A robot's shoulder motor lies in the open beside its gearbox and needs a cover that also sheds its heat. Datum: the motor's axis at its front face; x toward the gearbox, y up.

The motor is 36 mm across and 136 mm long, with its drive built in. Two plugs enter at the rear and need about 30 mm for their leads. The front closes against a flat gear case, the rear against a flat end plate. Both are held by M3 screws at (−11.3, ±19.5).

Room is tight. The gearbox's wall stands at x 26 along the first 70 mm, and its foot lies 25 mm below the axis. Behind the gearbox, a 3 mm lead must be tied along the side that faces it. The inside has to breathe, 118 mm from the front on top, where a small rain cover will be glued on.

Forty a year; rain and dust.

The motor is a long cylinder, so the cover can have one section all the way. I extrude it in 6063-T6, which takes fine grooves well and conducts heat. Each piece then needs only sawing to 170 mm, drilling and tapping. That length leaves 34 mm behind the motor for plugs.

The section is a hexagon with its flats 24.7 mm from the axis, so it just clears the foot. A full corner would reach 28.5 mm and hit the gearbox's wall at 26 mm. That corner is cut back to a flat at 25 mm, 12 mm wide, which also gives the cable ties a seat.

The inside is 42 mm across, 3 mm clear of the motor, and opens further toward the gearbox side. Two thickened ribs, still 0.9 mm clear of the motor, take the M3 threads at both ends.

Twelve grooves, 3 mm wide, lie on the top and the two outer faces, where air can reach them. A 2 mm hole in the top is the vent.

The part in build123d (millimetres):

```python
"""Finned cover. An extruded sleeve over the shoulder's motor. The origin lies on the motor's axis at the cover's rear end, and Z points forward."""

import math
from build123d import *

FIN_PCD = 45
FIN_LENGTH = 170
VENT_Z = 52
PITCH = {2.5: 0.45, 3: 0.5, 4: 0.7, 5: 0.8, 6: 1, 10: 1.5, 12: 1.5}
Y = Vector(0, 1, 0)
Z = Vector(0, 0, 1)
BELOW = (Align.CENTER, Align.CENTER, Align.MAX)
CUT = Mode.SUBTRACT


def polar(radius, angle):
    return radius * math.cos(math.radians(angle)), radius * math.sin(math.radians(angle))


def ring(pcd, count, start=0):
    return [polar(pcd / 2, start + 360 * k / count) for k in range(count)]


def at_z(z, spots):
    return [(x, y, z) for x, y in spots]


def outline(corners, plane=Plane.XY, radius=0):
    """A polygon; a third number rounds that corner."""
    with BuildSketch(plane) as sketch:
        Polygon(*[corner[:2] for corner in corners], align=None)
        for corner in corners:
            if size := corner[2] if len(corner) > 2 else radius:
                fillet(sketch.vertices().sort_by_distance(corner[:2])[0], size)
    return sketch.sketch


def holes(spots, out, d, depth, lead_in=0):
    """Holes whose mouths lie at the spots and look along `out`."""
    with Locations(*[Plane(spot, z_dir=out).location for spot in spots]):
        Cylinder(d / 2, depth, align=BELOW, mode=CUT)
        if lead_in:
            Cone(d / 2, d / 2 + lead_in, lead_in, align=BELOW, mode=CUT)


def tapped(spots, out, d, depth, pitches=3):
    """Blind threads, drilled some pitches deeper."""
    holes(spots, out, d, depth)
    holes(spots, out, d - PITCH[d], depth + pitches * PITCH[d])


FIN_SCREWS = [polar(FIN_PCD / 2, angle) for angle in (120, 240)]
FIN_LINE = [(25, -6), (25, 6)] + ring(57, 6)[1:]
FIN_TOP = FIN_LINE[2][1]


def fin_section():
    with BuildSketch() as sketch:
        add(outline(FIN_LINE))
        Circle(21, mode=CUT)
        half = [(22.5, 5.3), (13, 21.8), (0, 21)]
        add(outline(half + [(x, -y) for x, y in half[::-1]]), mode=CUT)
        with Locations(*FIN_SCREWS):
            Circle(3.6)
        with Locations(*[Rot(0, 0, angle) * Pos(25, y) for angle in (90, 150, 210) for y in (-9, -3, 3, 9)]):
            SlotOverall(4.2, 3, mode=CUT)
    return sketch.sketch


with BuildPart() as piece:
    extrude(fin_section(), FIN_LENGTH, Z)
    tapped(at_z(0, FIN_SCREWS), -Z, 3, 9)
    tapped(at_z(FIN_LENGTH, FIN_SCREWS), Z, 3, 9)
    holes([(9, FIN_TOP, VENT_Z)], Y, 2, 8)  # vent

result = piece.part
```
